Solar panels on a satellite get far hotter and colder than the body under them, and little of that may reach the telescope inside. The array stands on six aluminium legs, each 14 x 16 mm at its top with an M6 thread 13 mm deep in the middle. A stainless countersunk M6 x 30 screw comes down through the 6 mm array, its head flush. Something must part array and leg; the legs can be cut to suit up to 16 mm of it. The array weighs about 5 kg and sees 10 g at launch, so about 80 N a leg. Volume: 72 a year.

The spacer must carry little load and pass little heat, so I turn it from phenolic laminate. A tube 14 mm across with a 6.6 mm bore has 120 mm² of section: 80 N gives 0.7 MPa, and the screw's own pull, some 3 kN, gives 25. It matches the narrow side of the leg, so nothing overhangs.

The height is 14 mm. The screw then has 30 - 6 - 14 = 10 mm in the thread, over one and a half diameters, and does not reach the bottom. At about 0.3 W/m K the laminate passes 0.0003 x 120 / 14 = 0.003 W/K; the same piece in aluminium would pass over 1 W/K. Most of what remains goes through the stainless screw. Rod is turned, drilled and parted off, with a 0.3 mm chamfer on one outer edge.

The part in build123d (millimetres):

```python
"""Array spacer."""

from functools import cache
from build123d import *

CLEAR = {2: 2.4, 2.5: 2.9, 3: 3.4, 4: 4.5, 5: 5.5, 6: 6.6}  # clearance holes
ARRAY_SPACER_H = 14
PYLON_LEG = 14


def half_section(*points):
    """The half section of a turned piece from (radius, z) corners; a third number is the chamfer there."""
    outline = []
    for before, corner, after in zip(points[-1:] + points[:-1], points, points[1:] + points[:1]):
        here = Vector(*corner[:2])
        outline += [here + (Vector(*other[:2]) - here).normalized() * corner[2] for other in (before, after)] if len(corner) > 2 else [here]
    return Face(Wire.make_polygon([(p.X, 0, p.Y) for p in outline]))


@cache
def make_array_spacer():
    """Parts the array from the top of a leg"""
    r, bore = PYLON_LEG / 2, CLEAR[6] / 2
    with BuildPart() as part:
        revolve(half_section((bore, 0), (r, 0), (r, ARRAY_SPACER_H, 0.3), (bore, ARRAY_SPACER_H)), Axis.Z)
    return part.part


result = make_array_spacer()
```
